- Needed: 6,000 a year, six in each robot.
- The post holds two steel plates of a robot's chassis parallel and 154 mm apart, and carries the upper body.
- Datum: the post's axis, on the lower plate's upper face.
- Lower plate: 5 mm thick, 6.6 mm hole on the axis. Upper plate: 4 mm thick, the same hole.
- Load on one post: about 250 N of compression or 150 N of tension, when someone pushes the loaded robot at its top.
- A tyre runs past with its tread 15 mm from the axis.
- An assembler must be able to hold the post while driving a screw with thread lock into either end.
- Dry, indoors.

A hexagon bar gives the assembler flats for a spanner without any milling. At 17 mm across flats it is 19.6 mm across corners, so it clears the tyre by 5 mm however it ends up turned.

The loads are small: 250 N on some 250 mm² of section is 1 MPa. Aluminium 6061-T6 is therefore strong enough, and it is light and quick to machine.

The bar is sawn, then faced on a lathe to 154 mm. Both ends are alike, so the post cannot be fitted upside down. Each has an M6 thread 15 mm deep in a hole drilled to 21 mm. An M6 × 16 screw enters 11 mm through the lower plate and 12 mm through the upper one, and does not bottom.

The hexagon's corners are turned off at both ends, which leaves a round 16 mm seat without burrs on the painted plates.

CAD program (CadQuery, mm):

```python
"""Long post."""

import math
import cadquery as cq

PITCH = {3: 0.5, 4: 0.7, 5: 0.8, 6: 1, 8: 1.25}
FLOOR_Z = 25
FLOOR_T = 5
FLOOR_TOP = FLOOR_Z + FLOOR_T
TOP_Z = 184
POST_AF, POST_TAPS = 17, {6: (15, 21), 4: (10, 14)}  # by thread: tapped and drilled depth

LONG_POST_L = TOP_Z - FLOOR_TOP


def tapped_ends(body, ends):
    """Holes in the ends (face, thread) of the part that is open."""
    for face, d in ends:
        tapped, drilled = POST_TAPS[d]
        body = body.faces(face).workplane(origin=(0, 0, 0)).cboreHole(d - PITCH[d], d, tapped, drilled)
    return body


length = LONG_POST_L
top = 6

# corners turned off at both ends
turned = (
    cq.Workplane("XZ")
    .polyline([
        (0, 0),
        (POST_AF / 2 - 0.5, 0),
        (POST_AF / 2 + 2, 2.5),
        (POST_AF / 2 + 2, length - 2.5),
        (POST_AF / 2 - 0.5, length),
        (0, length),
    ])
    .close()
    .revolve(360, (0, 0, 0), (0, 1, 0))
)

part = (
    cq.Workplane("XY")
    .polygon(6, POST_AF / math.cos(math.radians(30)))
    .extrude(length)
    .intersect(turned)
)

result = tapped_ends(part, [(">Z", top), ("<Z", 6)])
```
